Nine keys on a syringe pump's sloping front must work under wet gloves while spilt liquid and 70% ethanol stay off the circuit board behind. Heights are in mm from the board's face; positions are right/down from the middle of the panel's top edge. The steel panel lies from 6.8 to 8 and has holes of 13.6 x 7.1, four upright at -67.5, -55.5, -43.5 and -31.5/56, and five level at -12, 7.25, 26.5, 45.75 and 65/51. Under each hole's centre a switch 5 high clicks after 0.25 of travel at 1.6 N. Display and lamps end at 43.3 down and studs begin at 65.9 down; solder pins need 2.5 of height from -46 to -24 across, between 63.5 and 67.5 down. Yearly volume: 3,000 pumps.

Separate keys would need nine seals, so I press all nine on one silicone mat with a single seal round the whole group. Silicone stands up to ethanol and stays soft enough for a light key.

The mat's wall, 1.5 mm thick, stands on the board. Along its top runs a bead 0.8 mm wide that reaches 7.1 mm. The panel is at 6.8 mm, so screwing the board to its studs squeezes the bead by 0.3 mm.

The keys hang on a web 0.7 mm thick, which flexes for the 0.25 mm stroke. Below each, a 4 mm pad rests on its switch at 5 mm, so no travel is wasted. The keys are 13 x 6.5 mm, 0.3 mm clear of their holes all round, and stand 2.5 mm out of the panel.

The outline is deeper on the left, where the upright keys reach further down. A notch 3 mm high in the wall's foot passes over the solder pins, and the bead above it stays whole. But for those 22 mm the wall doesn't stand on the board, so it bows down by nearly the whole 0.3 mm and hardly squeezes the bead, just at the low edge where spilt liquid gathers. So in assembly the bead is glued to the panel with neutral-cure silicone, in a film of 0.2 mm at most, along the notch and 2 mm past each end. Bow and film together lower the notch's roof by up to 0.5 mm, which leaves the 2.5 mm that the pins need; a notch 2.5 mm high would leave only 2 mm.

The model, in build123d:

```python
"""Keypad. One mat with all keys on its web. Its wall stands on the board and presses a bead against the panel, all round the keys' holes."""

from build123d import *

SHEET = 1.2
KEY_L = 13
KEY_W = 6.5
KEY_PROUD = 2.5
KEYPAD = [(-74, -65.5), (-25, -65.5), (-25, -57.5), (74.5, -57.5), (74.5, -44.5), (-74, -44.5)]
KEYPAD_WALL, WEB_Z, WEB_T, BEAD_W, BEAD_SQUEEZE = 1.5, 5.6, 0.7, 0.8, 0.3
KEYS = [Location((-67.5 + 12 * k, -56), 90) for k in range(4)] + [Location((-12 + 19.25 * k, -51)) for k in range(5)]
STANDOFF_L = 8
TACT_H = 5
DRAFT = 1
UP = (Align.CENTER, Align.CENTER, Align.MIN)


def keypad_outline(inset=0):
    with BuildSketch(mode=Mode.PRIVATE) as outline:
        Polygon(*KEYPAD, align=None)
        fillet(outline.vertices(), 2)
        if inset:
            offset(amount=-inset)
    return outline.sketch


with BuildPart() as keypad:
    with BuildSketch(Plane.XY.offset(WEB_Z)), Locations(*KEYS):
        RectangleRounded(KEY_L, KEY_W, 1)
    extrude(amount=STANDOFF_L + KEY_PROUD - WEB_Z, taper=DRAFT)
    fillet(keypad.edges().group_by(Axis.Z)[-1], 0.6)
    extrude(keypad_outline(), WEB_Z + WEB_T)
    extrude(keypad_outline() - keypad_outline(BEAD_W), STANDOFF_L - SHEET + BEAD_SQUEEZE)
    extrude(keypad_outline(KEYPAD_WALL), WEB_Z, mode=Mode.SUBTRACT)
    with Locations(Plane.XY.offset(TACT_H)), Locations(*KEYS):
        Cylinder(2, WEB_Z - TACT_H, align=UP)
    with Locations((-35, KEYPAD[0][1])):
        Box(22, 4, 3, align=UP, mode=Mode.SUBTRACT)  # over the pins of two plugs; the bead above is glued to the panel

result = keypad.part
```
